- The hub carries a steel track sprocket on a toy robot's gearbox shaft.
- Datum: the sprocket's inner face, on the shaft's axis; "below" is toward the gearbox.
- Sprocket: 1.21 mm thick, 9 mm bore, six 3.2 mm holes on a 24 mm circle. Three M3 screws hold it, with nuts under the hub's flange.
- Shaft: 6 mm, with two flats 4.4 mm apart. It ends 1.2 mm below the datum, and the flats run 3.1 mm down from there. Its end takes a 2.2 mm tapping screw with a 4.2 mm head.
- The gearbox's fixed bush, 9.4 mm across, ends 4.7 mm below the datum.
- The track's links run round the sprocket with their inner side at 26 mm radius.
- Torque: 0.23 N m with the motor stalled, in both directions.
- Removed by children with a screwdriver.
- 40,000 a year.

Torque enters through two small flats and leaves through three screws, so the flats decide the material. A socket 3 mm deep, less the lead-ins, on flats about 4 mm wide sees a peak pressure near 35 MPa at 0.23 N m. Glass-filled nylon carries that with a good margin.

The socket sits in a 9.4 mm boss that ends 4.2 mm below the sprocket, 0.5 mm clear of the bush. Above it a 1.4 mm web takes the centre screw, whose head sits 1 mm deep in a 5.4 mm recess. An 8.8 mm pilot centres the sprocket's bore, so the three screws only clamp and drive.

The flange is 32 mm across and 1.8 mm thick, which leaves 2.4 mm outside the screw holes and stays well inside the links. Everything draws along the axis, so a plain two-plate mould parted at the sprocket's seat makes it. Lead-ins of 0.3 mm on pilot and socket help small hands.

The model, in CadQuery:

```python
"""Sprocket hub."""

from math import cos, pi, sin
import cadquery as cq

GRID = 10
HALF = GRID / 2
HOLE = 3.2  # clearance for M3
FIRST = 7  # first hole of the robot's steel angles, from the outer face of their bend
LEAD_IN = 0.3
BASE_ROWS = 8
ROW_Y = (BASE_ROWS - 1) * HALF  # outer rows of holes in the robot's base plate, from its middle
SIDE_Y = ROW_Y + FIRST  # inner faces of the motor frames
TRACK_Y = 62
SPROCKET_T = 1.21
SPROCKET_BORE = 9
BOLT_CIRCLE = 24
HUB_D, HUB_T, HUB_BOSS, HUB_BOSS_H = 32, 1.8, 9.4, 2.4
HUB_SOCKET, HUB_WEB, HUB_RECESS = 3, 1.4, 5.4
TAP_CLEAR = 2.4
EAR_T = 2.5
DECK_Y = SIDE_Y - EAR_T
SHAFT_D = 6
SHAFT_FLATS = 4.4
HUB_Z = TRACK_Y - SPROCKET_T / 2 - DECK_Y  # from the outer face of the gearbox's deck to the sprocket's seat, which is z = 0 in this model; SHAFT_END starts there too
SHAFT_END = HUB_Z - HUB_T - HUB_BOSS_H + HUB_SOCKET


def polar(r, angle):
    return r * cos(angle), r * sin(angle)


SPROCKET_HOLES = [polar(BOLT_CIRCLE / 2, k * pi / 3) for k in range(6)]

pilot = cq.Workplane("XY").circle(SPROCKET_BORE / 2 - 0.1).extrude(SPROCKET_T)
socket = (
    cq.Workplane("XY")
    .workplane(offset=-HUB_T - HUB_BOSS_H)
    .circle(SHAFT_D / 2 + 0.05)
    .extrude(HUB_SOCKET)
    .intersect(cq.Workplane("XY").box(2 * SHAFT_D, SHAFT_FLATS + 0.1, 2 * SHAFT_D))
)
recess = (
    cq.Workplane("XY")
    .workplane(offset=SHAFT_END - HUB_Z + HUB_WEB)
    .circle(HUB_RECESS / 2)
    .extrude(SPROCKET_T)
)

hub = (
    cq.Workplane("XY")
    .circle(HUB_D / 2)
    .extrude(-HUB_T)
    .union(cq.Workplane("XY").circle(HUB_BOSS / 2).extrude(-HUB_T - HUB_BOSS_H))
    .union(pilot)
    .faces(">Z")
    .edges()
    .chamfer(LEAD_IN)
    .cut(socket)
)
# mouth of the socket: the boss's own rim is the only closed edge of this face
hub = hub.faces("<Z").edges().filter(lambda e: not e.IsClosed()).chamfer(LEAD_IN)
hub = (
    hub.cut(recess)
    .faces(">Z")
    .workplane(origin=(0, 0, 0))
    .hole(TAP_CLEAR)
    .pushPoints(SPROCKET_HOLES[::2])
    .hole(HOLE)
)

result = hub
```
